- Six push keys for the front of a small monitor. They work tactile switches on a circuit board behind.
- Datum: the board's front face, z = 0, toward the user positive.
- Switches: in a row at 20 pitch, tops at z = 5, clicking after 0.25 of travel.
- Monitor front: inner face at z = 6.9, outer face at z = 8.5. It has six windows, 14.6 x 7.1 with R1.8 corners, centred on the switches.
- Room behind the front: 5.5 above the row's centre line (the screen) and 4.8 below it (the case wall).
- The keys should be easy to feel, return by themselves and keep dust out. Pressing one must not work its neighbour.
- 2,000 a year, used in classrooms.

Keys that spring back by themselves and seal their windows suggest one soft sheet. It is compression moulded in silicone.

A web 1 mm thick lies against the inside of the monitor's front and joins the six keys. Each key is 14 x 6.5 mm, which leaves 0.3 mm all round in its window, and stands 0.8 mm proud of the front, enough to find by touch.

Behind each key a 3 mm stud ends at z = 5.3. The 0.3 mm gap keeps the switch unloaded at rest, so a key clicks after about 0.55 mm, before it sinks level with the front.

Seven posts, 5.9 mm long, stand on the board: one between each pair of keys and one at each end. They hold the web up against the front, so only the web around the pressed key bends and its neighbour stays still. The web is 9 mm high, to fit between screen and case wall.

The model, in CadQuery:

```python
"""Keypad. Here z = 0 is the monitor's back; the board's front face, the brief's datum, is at z = 11.1."""

import cadquery as cq

MONITOR_T = 20
SKIN = 2
KEYS, KEY = [(20 * k - 2, -77) for k in range(6)], (14, 6.5)
KEY_BOARD_Z = 9.5

web, (first, y) = MONITOR_T - SKIN - 1, KEYS[0]

bar = (
    cq.Workplane("XY")
    .box(KEYS[-1][0] - first + 23, 9, 1, centered=False)
    .translate((first - 11.5, y - 4.4, web))
)

keys = (
    cq.Workplane("XY", origin=(0, 0, web + 1))
    .pushPoints(KEYS)
    .rect(*KEY)
    .extrude(SKIN + 0.4)
    .edges("|Z")
    .fillet(1.5)
)

# press the switches
press_z = KEY_BOARD_Z + 1.6 + 5.3
plungers = (
    cq.Workplane("XY", origin=(0, 0, press_z))
    .pushPoints(KEYS)
    .circle(3 / 2)
    .extrude(web - press_z)
)

# stand on the board
board_z = KEY_BOARD_Z + 1.6
leg = cq.Solid.makeCone(2.6 / 2, 3 / 2, web - board_z)
legs = (
    cq.Workplane("XY", origin=(0, 0, board_z))
    .pushPoints([(first - 10 + 20 * k, y) for k in range(7)])
    .eachpoint(lambda loc: leg.moved(loc))
)

result = bar.union(keys).union(plungers).union(legs)
```
